- Job: inside a drone's thin belly, receive the screws of the rear landing spring, which is clamped underneath, and pass its loads into the frame.
- Datum: x from the centre, stations aft of the nose, z up from the wing's chord plane.
- Belly: 0.9 mm ASA, 187 mm deep at station 760, curving up toward both sides.
- Screws: four upright M4, at x ±80 and stations 737.5 and 782.5, with nuts and 12 mm washers on top.
- Bulkhead: 3 mm plywood at station 770. It is notched from x 73 to 92 on both sides, up to z −149, and bears down there; from x 89 to 92 the notch goes on up to z −114.
- Keels: inner faces at x ±92, reaching down to z −142 and aft to station 768.5.
- Load: one foot touching first, 330 N up at x 250. The spring rests at x ±80, so the near side is pushed up with 680 N and the far side pulled down with 350 N.
- Damp, −20 to +50 °C; 120 a year.

The belly skin can't take 680 N at a point, so the load must reach the bulkhead and keels directly. The part has to fit a curved shell below and flat plywood above and beside it, which printed PA12 does in one piece.

Two shoes, each 19 mm wide and 56 mm long, fill the space between the belly and z −149. The bulkhead stands on them and takes the upward push. The screws pass through 4.5 mm holes, so tightening presses on solid nylon instead of bending the skin.

On its outer side each shoe carries a 3 mm wall, 35 mm high, for a bond to the keel. The downward pull on the far side leaves through this wall and the wide bond to the shell.

A strap 8 mm wide and 2.5 mm thick follows the belly just ahead of the bulkhead and joins the shoes. It holds the four screw holes in position during bonding.

CAD program (CadQuery, mm):

```python
"""Rear saddle."""

import math
import cadquery as cq

HEIGHT = 380  # chord plane above the floor
BOND = 0.1  # bond line
SEAM = 0.08  # each skin ends this far from the chord plane
M4_CLEAR = 4.5
PLY = 3
CHORD_AT = (0, 0.002, 0.008, 0.02, 0.04, 0.07, 0.11, 0.16, 0.22, 0.29, 0.36, 0.44, 0.52, 0.6, 0.68, 0.75, 0.82, 0.88, 0.93, 0.965, 0.99, 1)
CHORD_TURN = [math.acos(1 - 2 * f) for f in CHORD_AT]
EDGE = 1.6  # added to each half of an aerofoil, so that both skins fit into the trailing edge
RUN_OUT = (40, 83)  # least and greatest slope at which a skin meets the chord plane
BODY_WALL = 0.9
POD_CUTS = [(0, 0, 1030), (24, 5.5, 1018), (43, 19, 997), (65, 48, 966), (83, 87, 939), (98, 134, 912)]  # x, nose station, tail station
POD_WAIST = [(194, 112), (262, 127), (380, 141), (560, 146), (720, 141), (831, 127), (880, 112)]  # station, half width
POD_ROWS = [(0, 0, 0, 2), (21, 30, 50, 2), (87, 57, 102, 2.1), (194, 79, 155, 2.3), (330, 92, 190, 2.6), (480, 96, 202, 2.7), (640, 93, 200, 2.7),
            (780, 84, 182, 2.6), (880, 72, 134, 2.3), (940, 61, 86, 2.1), (993, 46, 46, 2), (1030, 0, 0, 2)]  # station, height, depth, fullness of the belly
BLEND = [(111, 190, 882, 62.5, 158, 0.96), (123, 243, 846, 55.5, 137, 0.88), (133, 283, 818, 51, 111, 0.76), (144, 312, 803, 47.5, 76, 0.58), (160, 333, 794, 44, 44, 0.38),
         (188, 352, 784, 40.5, 27.5, 0.18), (228, 374, 778, 37.5, 21.5, 0.06), (278, 393, 776, 35.5, 19.5, 0.01)]  # x, nose, tail, height, depth, share of the pod's profile
BLEND_END, BODY_ROWS = 332, 60
FAIRING_OUT = 650
BOOM_X = 600
WING_NOSE, WING_TAIL, WING_FOIL = (452, 10), (781, 1), (0.135, 0.022)
BULKHEAD = 770
KEEL_X = 93.5
HATCH_Z = -110
BOW_AT, BOW_HIGH, BOW_STAND = 760, 42, 4
SEAT_X, SEAT_L, SEAT_SCREWS = 80, 56, 45
SADDLE_X = (73, KEEL_X - PLY / 2 - BOND)
SADDLE_WALL, SADDLE_RISE, SADDLE_STRAP = 3, 35, (8, 2.5)


def tan(angle):
    return math.tan(math.radians(angle))


def wing_edges(x):
    """Stations of the leading and the trailing edge."""
    return tuple(station + (x - BOOM_X) * tan(sweep) for station, sweep in (WING_NOSE, WING_TAIL))


def at(x, station, z):
    return cq.Vector(x, -station, z)


def faired(rows, where):
    """The values of a table of rows between two of them, on a smooth curve through all."""
    k = min(max(sum(r[0] <= where for r in rows) - 1, 0), len(rows) - 2)

    def slope(i, c):
        before, after = rows[max(i - 1, 0)], rows[min(i + 1, len(rows) - 1)]
        a, b = rows[i][0] - before[0], after[0] - rows[i][0]
        return ((rows[i][c] - before[c]) * b / a + (after[c] - rows[i][c]) * a / b) / (a + b) if a and b else (after[c] - before[c]) / (a + b)

    h = rows[k + 1][0] - rows[k][0]
    t = (where - rows[k][0]) / h
    return [(1 + 2 * t) * (1 - t) ** 2 * rows[k][c] + t * (1 - t) ** 2 * h * slope(k, c) + t * t * (3 - 2 * t) * rows[k + 1][c] + t * t * (t - 1) * h * slope(k + 1, c) for c in range(1, len(rows[0]))]


def ordinate(f, chord, foil, side):
    """How far the upper (1) or lower (-1) surface stands off the chord: NACA four-digit thickness on a camber line that peaks early."""
    thickness, camber = foil
    half = 5 * thickness * (0.2969 * f**0.5 - 0.126 * f - 0.3516 * f**2 + 0.2843 * f**3 - 0.1036 * f**4)
    arch = 4 * f * (1 - f)
    return chord * (half + side * camber * arch * (1.4 - 0.8 * f)) + EDGE * arch**0.15


def profile(x, nose, tail, heights, side):
    return [at(x, nose + f * (tail - nose), side * max(z, SEAM)) for f, z in zip(CHORD_AT, heights)]


def aerofoil(x, nose, tail, foil, side):
    return profile(x, nose, tail, [ordinate(f, tail - nose, foil, side) for f in CHORD_AT], side)


def pod_height(x, station, side):
    """The pod's cross sections are half an ellipse above the chord plane and a fuller one below."""
    plan = sorted([(s, w * w) for w, *ends in POD_CUTS for s in ends] + [(s, w * w) for s, w in POD_WAIST])
    up, down, fullness = faired([(s, a * a, b * b, n) for s, a, b, n in POD_ROWS], station)
    high, n = (up, 2) if side > 0 else (down, fullness)
    return math.sqrt(high) * (1 - (x * x / faired(plan, station)[0]) ** (n / 2)) ** (1 / n)


def run_out(end, near, step=1.0):
    """The tangent with which a profile arrives at the chord plane."""
    way = (end - near) * (1 / step)
    slope = min(max(1.8 * math.atan2(abs(way.z), abs(way.y)), math.radians(RUN_OUT[0])), math.radians(RUN_OUT[1]))
    return cq.Vector(0, math.copysign(math.cos(slope), way.y), math.copysign(math.sin(slope), way.z)) * (way.Length * (0.6 + 0.4 * math.sin(slope)))


def curve(points):
    ways = [run_out(points[0], points[1], CHORD_TURN[1]) * -1, run_out(points[-1], points[-2], CHORD_TURN[-1] - CHORD_TURN[-2])]
    return cq.Edge.makeSpline(points, tangents=ways, parameters=CHORD_TURN, scale=False)


def body_rows(side, inset=0):
    """Profiles of the pod and the centre wing at even steps across the span, or of the surface that lies inset within them."""
    if inset:
        rows, inner = body_rows(side), []
        for before, row, after in zip([rows[0], *rows], rows, [*rows[1:], rows[-1]]):
            along = [run_out(row[0], row[1]) * -1, *((p - a).normalized() + (b - p).normalized() for a, p, b in zip(row, row[1:], row[2:])), run_out(row[-1], row[-2])]
            normals = [way.cross(b - a).normalized() * side for way, a, b in zip(along, before, after)]
            for k in (0, -1):
                normals[k] = cq.Vector(normals[k].x, normals[k].y, 0) * (1 / (1 - normals[k].z ** 2))
            inner.append([p - (cq.Vector(0, n.y, n.z) if row is before or row is after else n) * inset for p, n in zip(row, normals)])
        return inner
    cuts = [[0, *(pod_height(x, nose + f * (tail - nose), side) for f in CHORD_AT[1:-1]), 0] for x, nose, tail in POD_CUTS]
    rows = [profile(*cut, heights, side) for cut, heights in zip(POD_CUTS, cuts)]
    for x, nose, tail, up, down, share in BLEND:
        wing = [ordinate(f, tail - nose, WING_FOIL, side) for f in CHORD_AT]
        mixed = [share * p / max(cuts[-1]) + (1 - share) * w / max(wing) for p, w in zip(cuts[-1], wing)]
        rows.append(profile(x, nose, tail, [z / max(mixed) * (up if side > 0 else down) for z in mixed], side))
    rows += [aerofoil(x, *wing_edges(x), WING_FOIL, side) for x in range(BLEND_END, FAIRING_OUT, 60)]
    rows = [[cq.Vector(-p.x, p.y, p.z) for p in row] for row in rows[:0:-1]] + rows
    run = [0]
    for a, b in zip(rows, rows[1:]):
        run.append(run[-1] + math.sqrt(sum((p - q).Length for p, q in zip(a, b))))
    table = [(s, *(c for p in row for c in p.toTuple())) for s, row in zip(run, rows)]
    even = [faired(table, run[-1] * k / BODY_ROWS) for k in range(BODY_ROWS + 1)]
    return [[cq.Vector(*row[k:k + 3]) for k in range(0, len(row), 3)] for row in even]


def belly_room(inset):
    """All that lies this far within the belly."""
    return cq.Solid.makeLoft([cq.Wire.assembleEdges([curve(row), cq.Edge.makeLine(row[-1], row[0])]) for row in body_rows(-1, inset)])


bow_seat = -round(pod_height(0, BOW_AT, -1)) - BOW_STAND  # the height of the landing bow's upper face
top = bow_seat + BOW_HIGH
room, above, (inner, outer) = belly_room(BODY_WALL + BOND), belly_room(BODY_WALL + BOND + SADDLE_STRAP[1]), SADDLE_X
face = BULKHEAD - PLY / 2 - BOND - SADDLE_STRAP[0]

strap = (
    cq.Workplane("XY", origin=(0, -face - SADDLE_STRAP[0] / 2, -HEIGHT))
    .box(2 * SEAT_X, SADDLE_STRAP[0], top + HEIGHT, centered=(True, True, False))
    .cut(cq.Workplane(obj=above))
)
cheek = (
    cq.Workplane("XZ", origin=(0, -BOW_AT, 0))
    .polyline([
        (inner, -HEIGHT),
        (outer, -HEIGHT),
        (outer, top + SADDLE_RISE),
        (outer - SADDLE_WALL, top + SADDLE_RISE),
        (outer - SADDLE_WALL, top),
        (inner, top),
    ])
    .close()
    .extrude(SEAT_L / 2, both=True)
)
screw_ways = (
    cq.Workplane("XY", origin=(0, -BOW_AT, -HEIGHT))
    .rarray(2 * SEAT_X, SEAT_SCREWS, 2, 2)
    .circle(M4_CLEAR / 2)
    .extrude(HEIGHT + HATCH_Z)
)

result = (
    strap.union(cheek)
    .union(cheek.mirror("YZ"))
    .intersect(cq.Workplane(obj=room))
    .cut(screw_ways)
)
```
